- A flat aluminium link passes the inner side of an exoskeleton's knee, facing the wearer. Three open dowel holes there need a neat, smooth cover.
- Datum: the knee axis, on the link's inner face.
- Dowel holes: 5 mm, on a 30 mm circle.
- Six countersunk M5 screws lie on a 54 mm circle, with heads 11.2 mm across. A key must still reach them.
- Room toward the wearer: the shell of a leg cuff swings past, 5.5 mm from the link's face.
- No load but rubbing clothes and the odd knock. No edge may catch cloth.
- The link cannot spare more screw holes.
- Two per machine, 80 a year.

The holes reach 17.5 mm from the axis and the screw heads begin at 21.4 mm. A disc of 42 mm diameter covers the first and leaves the second free by 0.4 mm.

It is turned from 6061 bar, since it is round and small and needs no tool of its own. At 4 mm high it stays 1.5 mm clear of the passing cuff. The rim slopes off over its last 1.5 mm, so that cloth slides across it. A shallow ring groove, 3 mm wide and 1.5 mm deep, decorates the face. Left square, its two upper edges could catch cloth, so each is rounded by 0.5 mm.

The back is plain and flat, because the boss is glued on. That needs no holes in the link, and the glue has only the boss's 13 g and the odd knock to hold.

The part in CadQuery (millimetres):

```python
"""Knee boss. The ringed cap on the knee's inner side."""

import cadquery as cq

KNEE_BOSS = (42, 29, 3, 4)

across, ring, groove, high = KNEE_BOSS
boss = (
    cq.Workplane("XY")
    .circle(across / 2)
    .extrude(high)
    .faces(">Z")
    .edges()
    .chamfer(groove / 2)
)
boss = (
    boss.faces(">Z")
    .workplane()
    .circle((ring + groove) / 2)
    .circle((ring - groove) / 2)
    .cutBlind(-groove / 2)
)
boss = boss.edges(">Z").sort(lambda e: e.Length())[:2].fillet(0.5)  # the groove's upper edges, so that no cloth catches

result = boss
```
